- Carries the free-swivelling front ball of a small mower and senses lifting by dropping.
- Datum: swivel axis, z = 0 on the ground.
- Upper guide: two plastic bushes with 8.2 mm bores, z = 102 to 112 and 128 to 138 mm. An M8 washer, 1.6 mm thick, bears under the lower one.
- The arm must drop 12 mm when the nose is lifted, then hang on an M8 lock nut.
- A magnet 3 mm high on its top end must come within 2 mm of a board at z = 166 mm.
- Ball: 82 mm across, on two 608 bearings (8 mm bore), 16 to 23 mm either side of its middle. It may be held from one side only, and its middle stays in the swivel's plane.
- Everything swings inside a well of 76 mm radius.
- Load on the ball: 38 N, 115 N over bumps. Wet, gritty.
- 10,000 a year.

Bushes and bearings both take 8 mm, so one rod of that size can be stem, crank and axle. Bending it avoids a weld or a moulded fork.

The ball trails the swivel by 28 mm, so it sweeps 28 + 41 = 69 mm, inside the well. The rod steps 47 mm to the side, passes the ball with 2 mm to spare, and returns as its axle.

The worst bend is 55 mm from the load in plan. At 115 N the moment is 6,300 N mm, and 6,300 / 50.3 = 125 MPa. C45 carries that with room for harder knocks.

All bends share a 12 mm centreline radius, so one bending tool does. Both ends are threaded for lock nuts. The stem ends at z = 161 mm, which puts the magnet's top at 164 mm. Two cross holes of 2.48 mm take press-in pins, which hold the washers under the lower bush and beside the ball. Zinc plating protects the rod.

The part in FreeCAD (millimetres):

```python
"""Caster arm."""

import FreeCAD as App
import Part
from FreeCAD import Vector

TRAIL = 28
BALL_R = 41
ROD_D = 8
ROD_BEND = 8
CRANK_Y = 47
CRANK_Z = 79
STEM_TOP = 161
TUBE_Z = (104, 136)
BUSH = (11, 8, 15, 2)
BALL_BEARING = (8, 22, 7, 12.5)
BALL_BEARING_Y = 16
ROD_END_Y = 34
PIN_GRIP = 0.02
CROSS_PIN = (2.5, 14)
M8_WASHER = (8.4, 16, 1.6)


def rod_line(points, radius):
    """Wire through the points, with its right-angled corners rounded."""
    edges = []
    start = points[0]
    for before, corner, after in zip(points, points[1:], points[2:]):
        back = (before - corner).normalize()
        ahead = (after - corner).normalize()
        bend_start = corner + back * radius
        bend_end = corner + ahead * radius
        centre = corner + (back + ahead) * radius
        middle = centre - (back + ahead).normalize() * radius
        edges.append(Part.LineSegment(start, bend_start).toShape())
        edges.append(Part.Arc(bend_start, middle, bend_end).toShape())
        start = bend_end
    edges.append(Part.LineSegment(start, points[-1]).toShape())
    return Part.Wire(edges)


THRUST_Z = TUBE_Z[0] - BUSH[3] - M8_WASHER[2]
BALL_WASHER_Y = -BALL_BEARING_Y - BALL_BEARING[2] - M8_WASHER[2]
ROD_PATH = ((0, 0, STEM_TOP), (0, 0, CRANK_Z), (0, -CRANK_Y, CRANK_Z), (-TRAIL, -CRANK_Y, BALL_R), (-TRAIL, ROD_END_Y, BALL_R))
STEM_PIN_Z, AXLE_PIN_Y = THRUST_Z - CROSS_PIN[0] / 2, BALL_WASHER_Y - CROSS_PIN[0] / 2
AXLE_PIN_WAY = Vector(BALL_R - CRANK_Z, 0, TRAIL).normalize()

path = rod_line([Vector(*p) for p in ROD_PATH], ROD_BEND + ROD_D / 2)
profile = Part.Wire([Part.Circle(Vector(0, 0, STEM_TOP), Vector(0, 0, 1), ROD_D / 2).toShape()])
arm = path.makePipeShell([profile], True, False)

pin_r = (CROSS_PIN[0] - PIN_GRIP) / 2
stem_pin = Part.makeCylinder(pin_r, 2 * ROD_D, Vector(0, -ROD_D, STEM_PIN_Z), Vector(0, 1, 0))
axle_pin = Part.makeCylinder(pin_r, 2 * ROD_D, Vector(-TRAIL, AXLE_PIN_Y, BALL_R) - AXLE_PIN_WAY * ROD_D, AXLE_PIN_WAY)
arm = arm.cut(stem_pin).cut(axle_pin)

result = arm
Part.show(result)
```
